- Main body of a 55 mm servo motor. It carries the stator and front bearing and bolts to the machine. Depths count rearward from the mounting face; places (x, y) are from the axis, seen from behind, with x to the right and y up.
- Machine: flange 55 square, four M5 socket-head screws on a 63 circle, collar 40 j6 x 2, an M4 earth lead.
- Front bearing 28 x 8, depth 2.5 to 10.5, fitted from the front; 223 N across, 112 N forward.
- Steel stator 49.04 across, depth 24 to 68, entering from behind; 2.7 N m. A notch 2.6 wide along its underside has its floor 23.5 from the axis.
- Epoxy potting, poured in round the stator and clear of the rotor, fills the hollow from the front wall to depth 82.5.
- Rear housing: joint at depth 109.5, spigot 49.17 x 5, M3 screws at (±23.1, ±14.2), a 2.5 dowel at (14, -23.5).
- No side may lie more than 32 from the axis. -25 °C in storage, about 100 °C running.
- 20,000 a year.

The body must be light, lead heat away and hold several bores true to one axis. At 20,000 a year I die-cast it in A380 and turn the fits.

The outside tapers by half a degree. Round recesses of 4.5 mm radius run back from the mounting holes, so the 8.5 mm screw heads sit on flat ears. The cast hollow drafts at 0.6° and is bored to 49 mm for the stator, which leaves a shoulder at depth 24. Behind the seat the bore opens to 49.2 mm, so the stator passes freely.

The stator is 0.04 mm tight. Aluminium outgrows steel by that much in about 80 K, so a cross hole takes a pin that enters the stator's notch.

The bearing seat ends at a shoulder with a 22 mm bore, and a circlip groove in front takes the forward thrust. An inner rib gives the earth screw its depth of thread, on a spot-faced seat.

CAD program (FreeCAD, mm):

```python
"""Housing."""

import math

import FreeCAD as App
import Part
from FreeCAD import Vector

FLANGE, FLANGE_T, FLANGE_R = 55, 8.5, 2
COLLAR_D, COLLAR_H = 40, 2
MOUNT_CIRCLE, MOUNT_D = 63, 5.5
MOUNT_PITCH = MOUNT_CIRCLE / math.sqrt(2)
LEAD_IN = 0.5  # chamfer of the collar and the bearing seat
CAST_R = 0.8  # half the radius of the cast hollow's corners
PITCH = {2.5: 0.45, 3: 0.5, 4: 0.7}
HOUSING_L, HOUSING_DRAFT = 109.5, 0.5
TUBE_W, TUBE_EDGE_R = 53.8, 1.5
RECESS_R, EAR_ROOT_R, EAR_EDGE_R = 4.5, 0.5, 0.8  # the head of an ISO 4762 M5, 8.5 across, seats flat on each ear
PAD_W, PAD_FROM, PAD_TO, PAD_H, PAD_NOSE_R, PAD_TAIL_R = 14, 0.8, 30, 0.3, 6, 1.5
SIGN_AT, SIGN_D, SIGN_LINE, SIGN_H, SIGN_STEP, SIGN_STEM, SIGN_BARS = 22, 12.4, 0.6, 0.2, 1.5, 5, (9, 6.4, 3.8)
EARTH_AT, EARTH_SPOT_D, EARTH_THREAD = 5.2, 9.5, 8.5
CORE_D, CORE_DRAFT, FRONT_WALL = 48.4, 0.6, 3.5  # the cast hollow
HUB_D, HUB_TO, HUB_BORE, HUB_DRAFT = 34, 13, 22, 3  # round the front bearing
ENTRY_D, ENTRY_CONE = 49.2, 1  # the bore behind the stator's seat, which the stator passes freely
CLOCK_AT = 66
CLOCK_L = 3
CLOCK_TIP = 23.65
EARTH_RIB_W, EARTH_RIB_TO = 8.6, 10  # takes the earth screw and keys the potting
DOWEL_SPOT = (14, -23.5)
DOWEL_D = 2.5
DOWEL_FIT = 0.02
DOWEL_HOLE_L = 5
TIE_X = 23.1
TIE_Y = 14.2
TIE_THREAD = 9.5
FRONT_OD = 28
BEARING_W = 8
FRONT_BEARING_AT = 2.5
BORE_CLIP_T = 1.2
BORE_CLIP_GROOVE = 29.4
BORE_CLIP_SLOT = 1.3
BORE_GROOVE_AT = FRONT_BEARING_AT - BORE_CLIP_T
STATOR_D = 49
STACK_L = 44
STACK_AT = 24
STACK_TO = STACK_AT + STACK_L
SEAM_EDGE = 0.3
FULL_TURN = (Vector(0, 0, 0), Vector(0, 0, 1), 360)  # about z


def slope(degrees):
    return math.tan(math.radians(degrees))


def corners(x, y):
    return [(x, y), (-x, y), (-x, -y), (x, -y)]


def rounded_wire(points, radii):
    """A closed wire round the points, each corner with its own radius; 0 leaves it sharp."""
    bends = []
    for k, (p, r) in enumerate(zip(points, radii)):
        if not r:
            bends.append((p, p, p))
            continue
        u = (points[k - 1] - p).normalize()
        v = (points[(k + 1) % len(points)] - p).normalize()
        half = u.getAngle(v) / 2
        reach = r / math.tan(half)
        middle = p + (u + v).normalize() * (r / math.sin(half) - r)
        bends.append((p + u * reach, middle, p + v * reach))
    edges = []
    for k, (start, middle, end) in enumerate(bends):
        if radii[k]:
            edges.append(Part.Arc(start, middle, end).toShape())
        edges.append(Part.LineSegment(end, bends[(k + 1) % len(bends)][0]).toShape())
    return Part.Wire(edges)


def rectangle(length, width, radii, z=0):
    """A centred rectangle; the radii go round from the corner at +x, +y."""
    return rounded_wire([Vector(x, y, z) for x, y in corners(length / 2, width / 2)], radii)


def drafted(length, width, radii, height, draft):
    """A centred block on z = 0 that narrows upward."""
    less = height * slope(draft)
    top = rectangle(length - 2 * less, width - 2 * less, [r - less if r else 0 for r in radii], height)
    return Part.makeLoft([rectangle(length, width, radii), top], True, True)


def half_section(points, rounded=(), radius=0):
    """A closed outline of (radius, z), to be revolved about z; the corners listed are rounded."""
    radii = [radius if k in rounded else 0 for k in range(len(points))]
    return Part.Face(rounded_wire([Vector(r, 0, z) for r, z in points], radii))


def drill_depth(d, thread):
    """A blind hole is drilled three pitches deeper than its thread."""
    return thread + 3 * PITCH[d]


def tapped(d, thread):
    """The room of a blind tapped hole, from z = 0 downward."""
    core, deep = (d - PITCH[d]) / 2, drill_depth(d, thread)
    return half_section([(0, 0), (0, -deep - core * slope(20)), (core, -deep), (core, -thread), (d / 2, -thread), (d / 2, 0)]).revolve(*FULL_TURN)


TOP_FACE = App.Placement(  # of the housing; its x runs to the rear
    Vector(0, FLANGE / 2, 0),
    App.Rotation(Vector(0, -slope(HOUSING_DRAFT), 1), Vector(1, 0, 0), Vector(0, 1, slope(HOUSING_DRAFT)), "ZXY"))
EARTH_SEAT = App.Placement(Vector(0, FLANGE / 2, EARTH_AT), App.Rotation(Vector(1, 0, 0), -90))


def recesses(radius, height):
    """The four corner recesses, round about the mounting holes and open outward."""
    size = FLANGE / 2
    middle = MOUNT_PITCH / 2 - radius + size / 2
    block = Part.Face(rectangle(size, size, [radius] * 4)).extrude(Vector(0, 0, height))
    return Part.makeCompound([block.translated(Vector(x, y, 0)) for x, y in corners(middle, middle)])


def core_radius(depth):
    return CORE_D / 2 - (HOUSING_L - depth) * slope(CORE_DRAFT)


def tube_section(depth):
    less = depth * slope(HOUSING_DRAFT)
    x, y = TUBE_W / 2 - less, (FLANGE + SEAM_EDGE) / 2 - less
    recess, edge = RECESS_R + less, TUBE_EDGE_R - less
    a = MOUNT_PITCH / 2 - recess
    points = [(x, a), (a, a), (a, y), (-a, y), (-a, a), (-x, a),
              (-x, -a), (-a, -a), (-a, -y), (a, -y), (a, -a), (x, -a)]
    return rounded_wire([Vector(px, py, depth) for px, py in points], [edge, recess, edge] * 4)


def housing_skin():
    """The housing's outside: flange, and a tube with recessed corners that tapers to the rear."""
    # what is left of the flange's square behind it
    waist = Part.makeLoft([tube_section(FLANGE_T), tube_section(HOUSING_L + 1)], True, True)
    waist = waist.fuse(Part.makeBox(2 * FLANGE, 2 * FLANGE, FLANGE_T, Vector(-FLANGE, -FLANGE, 0))).removeSplitter()
    roots = [e for e in waist.Edges
             if all(abs(v.Z - FLANGE_T) < 1e-4 and max(abs(v.X), abs(v.Y)) < FLANGE - 1 for v in e.Vertexes)]
    waist = waist.makeFillet(EAR_ROOT_R, roots)

    # their rear edges are rounded
    ear_w, ear_t = FLANGE + EAR_EDGE_R / 10, FLANGE_T + EAR_EDGE_R / 20
    ears = drafted(ear_w, ear_w, [FLANGE_R] * 4, ear_t, HOUSING_DRAFT)
    ears = ears.makeFillet(EAR_EDGE_R, [e for e in ears.Edges if all(abs(v.Z - ear_t) < 1e-4 for v in e.Vertexes)])
    past_ears = recesses(RECESS_R - EAR_ROOT_R, 2 * FLANGE_T).cut(ears)

    skin = drafted(FLANGE, FLANGE, [FLANGE_R] * 4, HOUSING_L, HOUSING_DRAFT)
    skin = skin.common(waist).cut(past_ears)

    # the earth pad
    pad = drafted(PAD_TO - PAD_FROM, PAD_W, [PAD_TAIL_R, PAD_NOSE_R, PAD_NOSE_R, PAD_TAIL_R], PAD_H, 30)
    pad = pad.translated(Vector((PAD_FROM + PAD_TO) / 2, 0, 0))
    skin = skin.fuse(pad.transformed(TOP_FACE.toMatrix()))

    # the earth sign of IEC 60417, in relief
    centre = Vector(SIGN_AT, 0, PAD_H)
    ring = Part.makeCylinder(SIGN_D / 2, SIGN_H, centre).cut(Part.makeCylinder(SIGN_D / 2 - SIGN_LINE, SIGN_H, centre))
    stem_at = SIGN_AT - SIGN_LINE
    strokes = [Part.makeBox(SIGN_STEM, SIGN_LINE, SIGN_H, Vector(stem_at, -SIGN_LINE / 2, PAD_H))]
    for k, bar in enumerate(SIGN_BARS):
        strokes.append(Part.makeBox(SIGN_LINE, bar, SIGN_H, Vector(stem_at - k * SIGN_STEP - SIGN_LINE / 2, -bar / 2, PAD_H)))
    sign = ring.multiFuse(strokes).removeSplitter()
    return skin.fuse(sign.transformed(TOP_FACE.toMatrix())).removeSplitter()


def housing_room():
    """The housing's cast hollow, which runs on round the bearing's hub."""
    root = HUB_D / 2 + (HUB_TO - FRONT_WALL) * slope(HUB_DRAFT)
    room = half_section([(0, HUB_TO), (HUB_D / 2, HUB_TO), (root, FRONT_WALL), (core_radius(FRONT_WALL), FRONT_WALL), (core_radius(HOUSING_L + 1), HOUSING_L + 1), (0, HOUSING_L + 1)], (1, 2, 3), 2 * CAST_R).revolve(*FULL_TURN)
    # a rib takes the earth screw
    rib = drafted(EARTH_RIB_W, STATOR_D - HUB_D, [0] * 4, EARTH_RIB_TO - FRONT_WALL + 1, HUB_DRAFT)
    return room.cut(rib.translated(Vector(0, COLLAR_D / 2, FRONT_WALL - 1)))


seat, shoulder = FRONT_OD / 2, FRONT_BEARING_AT + BEARING_W
housing = housing_skin()
collar = half_section([(0, -COLLAR_H), (COLLAR_D / 2 - LEAD_IN, -COLLAR_H), (COLLAR_D / 2, LEAD_IN - COLLAR_H), (COLLAR_D / 2, 0), (0, 0)])
housing = housing.fuse(collar.revolve(*FULL_TURN))
housing = housing.cut(housing_room())
# seat of the front bearing, with its circlip's groove
bearing_room = half_section([(0, -COLLAR_H), (seat + LEAD_IN, -COLLAR_H), (seat, LEAD_IN - COLLAR_H), (seat, shoulder), (HUB_BORE / 2, shoulder), (HUB_BORE / 2, HUB_TO + 1), (0, HUB_TO + 1)])
housing = housing.cut(bearing_room.revolve(*FULL_TURN))
housing = housing.cut(Part.makeCylinder(BORE_CLIP_GROOVE / 2, BORE_CLIP_SLOT, Vector(0, 0, BORE_GROOVE_AT)))
# the stator's seat, down to a shoulder; the wider bore behind it takes the rear housing's spigot
stator_room = half_section([(0, STACK_AT), (STATOR_D / 2, STACK_AT), (STATOR_D / 2, STACK_TO), (ENTRY_D / 2, STACK_TO + ENTRY_CONE),
                            (ENTRY_D / 2, HOUSING_L - 2 * LEAD_IN), (ENTRY_D / 2 + SEAM_EDGE, HOUSING_L), (0, HOUSING_L)])
housing = housing.cut(stator_room.revolve(*FULL_TURN))
housing = housing.cut(Part.makeCylinder((DOWEL_D - DOWEL_FIT) / 2, 2 * CLOCK_L, Vector(0, -CLOCK_TIP, CLOCK_AT), Vector(0, -1, 0)))
for x, y in corners(MOUNT_PITCH / 2, MOUNT_PITCH / 2):
    housing = housing.cut(Part.makeCylinder(MOUNT_D / 2, FLANGE_T, Vector(x, y, 0)))
for x, y in corners(TIE_X, TIE_Y):
    housing = housing.cut(tapped(3, TIE_THREAD).translated(Vector(x, y, HOUSING_L)))
housing = housing.cut(Part.makeCylinder((DOWEL_D - DOWEL_FIT) / 2, DOWEL_HOLE_L, Vector(*DOWEL_SPOT, HOUSING_L - DOWEL_HOLE_L)))
# spot-faced to bare metal
housing = housing.cut(Part.makeCylinder(EARTH_SPOT_D / 2, 1).transformed(EARTH_SEAT.toMatrix()))
housing = housing.cut(tapped(4, EARTH_THREAD).transformed(EARTH_SEAT.toMatrix()))

result = housing.removeSplitter()
Part.show(result)
```
